- Needed: 100,000 a year of the rear shell of a hand-tilted camera, which turns 90° from level to straight down in a small drone's nose.
- All sizes are from the middle of the tilt axis, with the camera level.
- The front shell ends on the plane through the axis, 17.2 wide and 17.6 high. It carries half of each 3 mm pivot, out to 10.8 mm either side. It has pilots for 1.4 x 4 mm thread-forming screws at 5.8 mm either side, with 2.7 mm heads; 3 mm of each screw should enter.
- An 8 x 8 mm camera module lies in the front shell with its back flush with that plane. This part must keep it in.
- The module's flex is 5 mm wide and leaves rearward, about 4 mm below the axis.
- A fixed bulkhead, with a window up to 8 mm wide in its middle for the flex, stands 9.6 mm behind the axis. The shell must clear it throughout the turn and stop against it at level.
- Round seats of 3.1 mm in cheeks 9.4 mm either side carry the axis. A 3 x 1 mm O-ring on each pivot, squeezed between camera and cheek, holds the tilt.
- Dry use, with occasional 1 m falls.

Turning in front of a fixed wall settles the shape: the back is a cylinder of radius 8.8 about the tilt axis, so it keeps 0.8 mm from the bulkhead at every angle. Two small pads above the axis reach out to 9.6 mm and stop the camera at level.

I mould it in ABS with 1.05 mm walls. The other half of each 3 mm pivot is part of it, split on the joint plane so that the mould needs no slide.

The screws sit in 2.9 mm wells with 1 mm of plastic under their heads, which leaves the required 3 mm to enter the front shell. The wells' 5 mm posts reach in to 3.3 mm from the middle. They overlap the module's edges by 0.7 mm and shut it in without further parts. A slot of 5.6 x 1.4 mm, 4 mm below the axis, passes the flex.

The part in build123d (millimetres):

```python
"""Camera back. The origin is the middle of the tilt axis; the camera looks along +z, and y points down."""

import math
from functools import cache
from build123d import *

SMALL_WALL = 1.05
DRAFT = 1
SMALL_CLEAR = 1.6
SMALL_WELL = 2.9
SEAT = 1  # plastic under a screw's head
CAM_X = 8.6
CAM_R = 8.8
PIVOT_D = 3
PIVOT_END = 10.8
CAM_SCREW_X, CAM_STOP, FLEX_Z = 5.8, 9.55, -4


def lean(height, angle=DRAFT):
    return height * math.tan(math.radians(angle))


def post(at, d, z0, z1, angle=0.5):
    """A round post or core pin, d across at z0 and narrowing toward z1 by its draft."""
    height, foot = abs(z1 - z0), Plane((*at, z0), z_dir=(0, 0, z1 - z0))
    return Solid.make_cone(d / 2, d / 2 - lean(height, angle), height, foot) if angle else Solid.make_cylinder(d / 2, height, foot)


def rib(at, width, length, z0, z1, angle=0.5):
    """A drafted block, width x length at z0 and narrowing toward z1."""
    with BuildPart() as block:
        with BuildSketch(Plane((*at, z0), x_dir=(1, 0, 0), z_dir=(0, 0, z1 - z0))):
            Rectangle(width, length)
        extrude(amount=abs(z1 - z0), taper=angle)
    return block.part


def camera_pivots(way):
    with BuildPart() as pivots:
        Cylinder(PIVOT_D / 2, 2 * PIVOT_END, rotation=(0, 90, 0))
        chamfer(pivots.edges().filter_by(GeomType.CIRCLE), 0.3)
        split(bisect_by=Plane.XY, keep=Keep.TOP if way > 0 else Keep.BOTTOM)
    return pivots.part


@cache
def camera_back_body(wall=0):
    with BuildPart() as body:
        Cylinder(CAM_R - wall, 4 * CAM_X, rotation=(0, 90, 0))
        add(rib((0, 0), 2 * (CAM_X - wall), 4 * CAM_R, 0, -2 * CAM_R, DRAFT), mode=Mode.INTERSECT)
        fillet([edge for edge in body.edges() if edge.center().Z < -1], 2.6 - wall)
    return body.part


@cache
def make_camera_back():
    screws = [(side * CAM_SCREW_X, 0) for side in (-1, 1)]
    with BuildPart() as back:
        add(camera_back_body())
        add(camera_pivots(-1))
        add([rib((side * (CAM_SCREW_X - 0.8), -4), 1.3, 3, -4, -CAM_STOP - 0.05, DRAFT) for side in (-1, 1)])  # stops for looking level
        add(camera_back_body(SMALL_WALL), mode=Mode.SUBTRACT)
        add([post(at, SMALL_WELL + 2 * SMALL_WALL, 0, -CAM_R, -0.6) & camera_back_body(SMALL_WALL / 2) for at in screws])  # screw wells, which shut the module in
        add([post(at, SMALL_WELL, -SEAT, -CAM_R, -0.6) for at in screws] + [post(at, SMALL_CLEAR, 0, -CAM_R, 0) for at in screws], mode=Mode.SUBTRACT)
        with BuildSketch():  # way for the flex
            with Locations((0, -FLEX_Z)):
                SlotOverall(5.6, 1.4)
        extrude(amount=-CAM_R, mode=Mode.SUBTRACT)
    return back.part


result = make_camera_back()
```
